- Moving contact of a signal switch on a contactor. It joins two fixed contacts in a 220 V control circuit, such as a magnet coil that draws 0.04 A held.
- Datum: the bridge's centre.
- Two silver-nickel tips, 3 mm across and 0.6 mm thick, are welded to one face, at ±6 mm along it.
- It sits in a window of a plastic slider, 4.85 mm wide, on a round post of 1.6 mm, and must settle on both fixed tips by itself.
- A coil spring, 3 mm outside and 2.56 mm inside, presses on the other face round the post, with up to 0.9 N.
- With the contactor off, the bridge's thickness and the spring share 5.2 mm; the spring is to be 4.4 mm long.
- The chamber is 17.2 mm long.
- 500,000 operations, up to 40 °C.
- 400,000 a year.

A flat plate with one hole does this job, and at 400,000 a year it is blanked from brass strip in a progressive die. The tips make the contact, so the brass stays unplated.

The spring leaves 0.8 mm of the 5.2 mm, and that is the thickness. It is enough: each tip takes half of 0.9 N at 6 mm from the centre, and beside the hole the stress is 0.45 × 6 / (2.75 × 0.8² / 6) = 9 MPa. The section there is 2.2 mm², ample for a control circuit.

The hole is 1.85 mm wide on a 1.6 mm post, and the plate is 4.6 mm wide in a 4.85 mm window. This play of 0.25 mm lets the bridge tilt until both tips bear. The hole is also smaller than the spring's inside, so the spring rests on metal all round.

At 16 mm long, the plate reaches 0.5 mm beyond each tip and keeps 0.6 mm from the chamber's ends. The corners have a radius of 0.8 mm.

CAD program (FreeCAD, mm):

```python
"""Aux bridge."""

import FreeCAD as App
import Part
from FreeCAD import Vector

PLAY = 0.25
TONGUE_W = 4.6
CORNER_R = 0.8
POST = 1.6
AUX_TIP = 3
AUX_TIP_D = 6
AUX_BRIDGE_T = 0.8
AUX_BRIDGE = (TONGUE_W, 2 * AUX_TIP_D + AUX_TIP + 1, AUX_BRIDGE_T, POST + PLAY)


def pierced_plate(width, length, thickness, hole):
    plate = Part.makeBox(width, length, thickness, Vector(-width / 2, -length / 2, 0))
    corners = [e for e in plate.Edges if e.BoundBox.ZLength > thickness / 2]
    plate = plate.makeFillet(CORNER_R, corners)
    return plate.cut(Part.makeCylinder(hole / 2, thickness + 2, Vector(0, 0, -1)))


result = pierced_plate(*AUX_BRIDGE)
Part.show(result)
```
